Two masts with a push handle stand on steel stubs, 32 mm in diameter, welded upright on an 8 mm steel plate. A porter may pull or push the handle with 250 N, 759 mm above the plate, and the two masts share it.

Please stiffen the foot of each stub in the fore-and-aft direction. In front of the stub's axis the plate runs on for 76 mm. An M8 socket head bolt holds the plate down there, 32 mm in front of the axis and 11 mm toward the machine's middle; its head is 13 mm across and 8 mm high. The mast tube, 33.7 mm across, begins 54 mm above the plate and must slide on and off from above. The area is wiped daily, so avoid pockets that can't be reached. Two per machine, 100 a year.

Each stub brings 125 N × 0.759 m = 95 Nm into the plate. Over its own 32 mm width, that is a pair of forces of about 3.0 kN, concentrated in thin plate. An upright web in front of the stub spreads the same moment over 90 mm, which lowers them to about 1.1 kN.

The web is a flat piece of 6 mm S235, laser cut and welded to both stub and plate. It starts at the stub's surface, 16 mm from the axis, and runs forward to 74. The last 2 mm of plate are left for the weld.

It is 44 mm high, so the mast tube above stays 10 mm clear of it. The upper front corner is rounded to 18 mm, as hands and cloths pass there. A single flat web leaves its outer side open for wiping. On the inner side the bolt's head stands only 1.5 mm from the web, so no cloth gets between them, and a 4 mm fillet weld there would keep the head from seating. The inner side is therefore left without weld from 22 to 42 mm in front of the axis, 3.5 mm past the head at each end, and the outer side is welded along its full length. Once the bolt is tight, the gap is filled with sealant along that whole stretch, level with the top of the head, so that a cloth passes over it. Whoever undoes the bolt must renew the sealant. There is also a 7 mm hole through it.

The model, in OpenSCAD:

```openscad
// Mast lug.

$fn = 96;

CARRIAGE_Y = [-76, 20, 140];
STUB_D = 32;
LUG_T = 6;
LUG_H = 44;
CORNER_R = 18;
HOLE_D = 7;

inner_y = -STUB_D / 2;
outer_y = CARRIAGE_Y[0] + 2;

// Sketch in y and z, facing +x
module on_x(x) {
    translate([x, 0, 0])
        rotate([90, 0, 90])
            children();
}

module outline() {
    hull() {
        polygon([[inner_y, 0], [inner_y, LUG_H], [outer_y, 0]]);
        translate([outer_y + CORNER_R, LUG_H - CORNER_R])
            circle(r = CORNER_R);
    }
}

// Welded along the whole outer side; the inner side has no weld from y = -22 to -42, beside the bolt's head, and is sealed there once the bolt is tight
module lug() {
    on_x(-LUG_T / 2)
        linear_extrude(height = LUG_T)
            difference() {
                outline();
                translate([-54, 20])
                    circle(d = HOLE_D);
            }
}

lug();
```
